This part is the fixed internal gear, and the outer body, of a three-stage planetary gearhead. Each stage has three planets with 21 teeth, module 0.3, 20 degrees, thinned by 0.02 mm and centred 6.3 mm from the axis. From the front end they lie at 7.2 to 10.2, 12.4 to 14.4 and 16.6 to 18.6 mm. A front cap enters by 5.8 mm and a rear flange by 4.2 mm from the other end, 23.3 mm back; both have an M21 x 0.5 thread and, innermost, a 20.18 mm spigot 1.5 mm long. A 0.3 mm plate must lie between flange and teeth with 0.1 mm of float. The reaction torque is 0.7 Nm, and side load can push the front planets 0.055 mm outwards. The motor behind is 28 mm across.

The planets of all three stages have the same teeth, so one set of 63 teeth can run through and be broached in one pass. The body is turned from stainless 303, which cuts well and needs no plating.

Both ends are bored to 20.2 mm, 6.1 mm deep in front and 4.6 mm behind. These bores centre the spigots. They are also wider than the 19.65 mm tooth roots, so the broach enters and leaves freely.

Next come the threads, each with a 0.9 mm relief. There the wall is thinnest, 0.9 mm under the 23 mm outside; over the teeth it is 1.7 mm.

The tooth gaps are widened by 0.04 mm. With the planets' own 0.02 mm, the flanks allow 0.08 mm of outward movement, and the planets' tips have 0.075 mm to the roots. Both exceed the 0.055 mm expected.

CAD program (CadQuery, mm):

```python
"""Ring gear. Each end has a thread, its relief, and a register next to the teeth."""

from math import acos, cos, degrees, radians, sin, tan
import cadquery as cq

FINE_EDGE = 0.15
GEARHEAD_D = 23
RING_L = 23.3
MODULE = 0.3
PRESSURE = 20
TEETH = 21
RING_BACKLASH = 0.04  # room for the output planets when a belt's pull tilts the shaft in its bearings
FLOAT = 0.1
RING_TIP_D = 18.4
RING_THREAD = 21
RELIEF_D = 21.2
RELIEF_W = 0.9
REGISTER_D = 20.2
REGISTER_L = 1.5
NOSE_RECESS = 6.1
ADAPTER_T = 4.2
THRUST_T = 0.3
RING_TEETH = 3 * TEETH
RING_RECESS = ADAPTER_T + FLOAT + THRUST_T


def polar(r, angle):
    return r * cos(radians(angle)), r * sin(radians(angle))


def toothed(teeth, root_d, tip_d, thinned):
    """An involute outline with a tooth on +x."""
    pitch_r = MODULE * teeth / 2
    base_r, root_r, tip_r = pitch_r * cos(radians(PRESSURE)), root_d / 2, tip_d / 2

    def rolled(r):
        return degrees(tan(acos(base_r / r)) - acos(base_r / r))

    half = 90 / teeth - degrees(thinned / 2 / pitch_r) + rolled(pitch_r)
    flank = [(r, half - rolled(r)) for r in (root_r + (tip_r - root_r) * k / 4 for k in range(5))]
    foot, land = flank[0][1], flank[-1][1]
    pitch = 360 / teeth
    outline = cq.Workplane("XY").moveTo(*polar(root_r, -foot))
    for k in range(teeth):
        mid = k * pitch
        outline = (
            outline
            .spline([polar(r, mid - a) for r, a in flank[1:]], includeCurrent=True)
            .threePointArc(polar(tip_r, mid), polar(tip_r, mid + land))
            .spline([polar(r, mid + a) for r, a in flank[-2::-1]], includeCurrent=True)
            .threePointArc(polar(root_r, mid + pitch / 2), polar(root_r, mid + pitch - foot))
        )
    return outline.close()


ring_gaps = toothed(
    RING_TEETH, RING_TIP_D, MODULE * (RING_TEETH + 2.5), -RING_BACKLASH
).extrude(RING_L)

front, rear = NOSE_RECESS - REGISTER_L, RING_L - RING_RECESS + REGISTER_L
outer_r, thread_r = GEARHEAD_D / 2, RING_THREAD / 2
relief_r, register_r = RELIEF_D / 2, REGISTER_D / 2

profile = [
    # front register, relief and thread
    (0, NOSE_RECESS),
    (register_r, NOSE_RECESS),
    (register_r, front + FINE_EDGE),
    (register_r + FINE_EDGE, front),
    (relief_r, front),
    (relief_r, front - RELIEF_W),
    (thread_r, front - RELIEF_W),
    (thread_r, 0),
    # outside
    (outer_r - FINE_EDGE, 0),
    (outer_r, FINE_EDGE),
    (outer_r, RING_L - FINE_EDGE),
    (outer_r - FINE_EDGE, RING_L),
    # rear thread, relief and register
    (thread_r, RING_L),
    (thread_r, rear + RELIEF_W),
    (relief_r, rear + RELIEF_W),
    (relief_r, rear),
    (register_r + FINE_EDGE, rear),
    (register_r, rear - FINE_EDGE),
    (register_r, RING_L - RING_RECESS),
    (0, RING_L - RING_RECESS),
]

result = (
    cq.Workplane("XZ")
    .polyline(profile)
    .close()
    .revolve(360, (0, 0, 0), (0, 1, 0))
    .cut(ring_gaps)
)
```
